A towing robot steers by turning its whole drive unit under a sliding carriage plate. This part holds the two sealed 6008-2RS bearings (40 x 68 x 15 mm) of the unit's 40 mm spindle. The plate is 10 mm thick, with an 84 mm bore and six M6 threads on a 98 mm circle. Heights count from the plate's underside: the spindle's shoulder meets the lower bearing at 0, and a toothed disc on the spindle turns at 42 mm. The drivers allow a pull of 700 N at the floor, 168 mm below the plate, and the tyres press up with 1,100 N. The unit turns a quarter turn each way, in a dusty hall. 300 a year.

The pull is what loads this housing. It acts 188 mm below the middle of the bearings, so 700 N makes 132 N m. The bearings should therefore stand as far apart as the disc allows. A height of 40 mm leaves 2 mm under the disc and puts 25 mm between bearing centres, which gives about 5.6 kN on the lower one and 4.9 kN on the upper.

The part is turned from C45. Both seats are bored to 67.975 mm for a light press fit, and a shoulder with a 62 mm bore separates them by 10 mm.

Outside, a spigot of 83.96 mm centres the housing in the plate. A flange of 112 mm, 8 mm thick, rests on top and takes six M6 screws through 6.6 mm holes. The worst screw sees about 2 x 132 / (6 x 0.049) = 0.9 kN from the tilt. The blackened finish adds almost nothing to the seats.

CAD program (CadQuery, mm):

```python
"""Swivel housing. Here z counts from the floor: the plate's underside is at 168."""

import cadquery as cq

CARRIAGE_Z, CARRIAGE_T = 168, 10
CARRIAGE_TOP = CARRIAGE_Z + CARRIAGE_T
SWIVEL_HOUSING_D, SWIVEL_PCD, SWIVEL_H, SWIVEL_BORE = 84, 98, 40, 62
CLEAR = {3: 3.4, 4: 4.5, 5: 5.5, 6: 6.6, 8: 9}

SWIVEL_BEARING = (40, 68, 15)
SEAT_FIT = 0.025

bore, width, top = SWIVEL_BEARING[1] - SEAT_FIT, SWIVEL_BEARING[2], CARRIAGE_Z + SWIVEL_H

# Spigot, flange and upper body
housing = (
    cq.Workplane("XY", origin=(0, 0, CARRIAGE_Z))
    .circle((SWIVEL_HOUSING_D - 0.04) / 2)
    .extrude(CARRIAGE_T)
    .faces(">Z")
    .workplane()
    .circle(112 / 2)
    .extrude(8)
    .faces(">Z")
    .workplane()
    .circle(SWIVEL_HOUSING_D / 2)
    .extrude(top - CARRIAGE_TOP - 8)
)
housing = housing.faces("<Z or >Z").edges().chamfer(1)
housing = housing.edges(cq.selectors.RadiusNthSelector(-1)).chamfer(0.5)

# Through bore with a bearing seat at each end
housing = (
    housing.faces(">Z")
    .workplane()
    .hole(SWIVEL_BORE)
    .faces(">Z")
    .workplane()
    .circle(bore / 2)
    .cutBlind(-width)
    .faces("<Z")
    .workplane()
    .circle(bore / 2)
    .cutBlind(-width)
)
housing = housing.faces("<Z or >Z").edges(cq.selectors.RadiusNthSelector(0)).chamfer(0.8)

# Screw holes in the flange
screw_holes = (
    cq.Workplane("XY", origin=(0, 0, CARRIAGE_TOP + 8))
    .polarArray(SWIVEL_PCD / 2, 15, 360, 6)
    .circle(CLEAR[6] / 2)
    .extrude(-8)
)

result = housing.cut(screw_holes)
```
